This wheel rolls on the flat side of a drum's tyre and takes up to 3.6 kN of downhill push, in dust, for 4,000 hours a year. It turns on a fixed pin that points at the drum's axis. Heights are from the pin's foot: the tyre's flat begins at 116 mm and runs on past the pin's end at 160 mm. Two taper bearings of 80 mm outside diameter have their outer rings' backs at 93 and 152.5 mm. Below them goes a 50 x 72 x 8 mm seal, above the pin's 90 mm post, which ends at 78 mm. A 124 mm cap with a 79.8 mm spigot, 10 mm long, presses on the upper ring, held by four M6 screws at 52 mm radius. Between the cap and the wheel's top lies a shim, drawn 0.5 mm thick and picked at fitting from 0.3 to 1 mm, to leave the bearings 0.05 mm of end play. The pin's axis can be set 93 to 112 mm from the tyre. The yearly need is 80.

The rim needs a hard-wearing surface and the bearings true seats, so I turn the wheel from quenched and tempered 42CrMo4 bar, rim and bores in one chucking. It is blackened.

At 200 mm diameter and 80 mm width it covers the tyre's flat from 116 mm to beyond the pin's end. Over about 40 mm of contact, 3.6 kN gives a line pressure near 180 MPa, which is low for this steel. The rim also stands 38 mm outside the cap.

One shoulder carries the lower bearing ring; a smaller one below it stops the seal, which is pressed in with its lip outward so that old grease can leave. The 80 mm seat runs through to the top, so both rings go in from one side. Four M6 holes take the cap.

The model, in CadQuery:

```python
"""Thrust wheel. z = 0 is its lower face, 82 mm above the pin's foot; z runs up the pin."""

from math import cos, radians, sin
import cadquery as cq

WHEEL_D = 200
WHEEL_H = 80
TAPER_D = 80
SEAL_D = 72
CUP_Z = 11
SEAL_Z = 2.5
THROAT_D = 54
CAP_BOLT_R = 52


def polar(r, angle):
    return r * cos(radians(angle)), r * sin(radians(angle))


CUP_SEAT = TAPER_D - 0.03
CAP_HOLES = [polar(CAP_BOLT_R, 45 + 90 * k) for k in range(4)]
CAP_TAP, WHEEL_CHAMFER = 14, 3

wheel = (
    cq.Workplane("XY")
    .circle(WHEEL_D / 2)
    .extrude(WHEEL_H)
    .edges("%CIRCLE")
    .chamfer(WHEEL_CHAMFER)
    .faces(">Z")
    .workplane()
    .hole(THROAT_D)
    .faces(">Z")
    .workplane()
    .hole(SEAL_D, WHEEL_H - SEAL_Z)
    .faces(">Z")
    .workplane()
    .hole(CUP_SEAT, WHEEL_H - CUP_Z)
    .faces(">Z")
    .edges(cq.selectors.RadiusNthSelector(0))
    .chamfer(1)
    .faces(">Z")
    .workplane()
    .pushPoints(CAP_HOLES)
    .hole(6, CAP_TAP)
    .faces(">Z")
    .workplane()
    .pushPoints(CAP_HOLES)
    .hole(5, CAP_TAP + 4)
)

result = wheel
```
